Where the cables of a steered wheel begin and end their moving loop, they must be gripped so that no pull reaches the plugs. Each robot has two such places, so 400 pieces a year. Both offer a flat metal seat 12 mm long, with M3 threads 17 mm either side of the middle. Across the seat the cables lie at −11, −5.5, 0, 5.5 and 11 mm, and are 4, 5, 4.2, 4.2 and 4.2 mm thick. The wheel swings 95° each way, and there is room for 50 mm across the seat and 15 mm above it.

Cables of three thicknesses have to be held equally firmly under one bar. The underside therefore has a stepped pocket: each cable gets a strip 5.5 mm wide whose depth is its own diameter less 0.3 mm. When the bar is screwed down, every cable of nominal thickness is squeezed by the same 0.3 mm. With a flat bar, the 5 mm cable would take most of the force and the 4 mm one would slip.

The bar is 12 x 42 x 8 mm. Over the thickest cable 3.3 mm of material remains, and 3.4 mm holes at ±17 mm pass the screws beside the pocket. The bar also goes on turned end for end: the cable at 5.5 mm then lies 0.5 mm loose, and the 5 mm cable is squeezed by 1.1 mm. Its top therefore has a mark that belongs over the 4 mm cable: a dot 3 mm wide and 0.5 mm deep, at −11 mm. The fitter has to heed it, for the screws go in either way.

PA12 sintered from powder forms the steps at no extra cost, and 400 a year would not pay for a mould. The plastic is also softer on the cable jackets than a metal edge.

Sintering holds the depths to about ±0.2 mm, and cables vary by about as much, so the squeeze can come out anywhere between 0.7 mm and 0.1 mm of play. The steps alone therefore do not ensure the grip. At fitting, each cable must be pulled by hand, and one that slides gets two turns of 0.15 mm tape under the bar, which make it 0.6 mm thicker.

The part in CadQuery (millimetres):

```python
"""Cable clamp."""

import cadquery as cq

CORE_D = 4.2
CLAMP, CLAMP_SCREW, CLAMP_GRIP, CLAMP_PITCH = (12, 42, 8), 17, 0.3, 5.5
CLAMP_DOT = (3, 0.5)  # diameter and depth of the mark over the brake's cable
WHEEL_CABLES = [(k * CLAMP_PITCH, d) for k, d in zip((0, 1, 2, -1, -2), (CORE_D, CORE_D, CORE_D, 5, 4))]  # across, diameter: the motor's three cores, encoder, brake
CLEAR = {3: 3.4, 4: 4.5, 5: 5.5, 6: 6.6, 8: 9}

clamp = (
    cq.Workplane("XY")
    .box(*CLAMP, centered=(True, True, False))
    .edges("|Z")
    .fillet(2)
    .faces(">Z")
    .workplane(origin=(0, 0, 0))
    .pushPoints([(0, -CLAMP_SCREW), (0, CLAMP_SCREW)])
    .hole(CLEAR[3])
)
for across, d in WHEEL_CABLES:
    clamp = clamp.cut(
        cq.Workplane("XY", origin=(0, across, 0)).box(2 * CLAMP[0], CLAMP_PITCH, 2 * (d - CLAMP_GRIP))
    )
clamp = (
    clamp.faces(">Z")
    .workplane(origin=(0, WHEEL_CABLES[-1][0], 0))
    .circle(CLAMP_DOT[0] / 2)
    .cutBlind(-CLAMP_DOT[1])  # shows which way round the bar goes
)

result = clamp
```
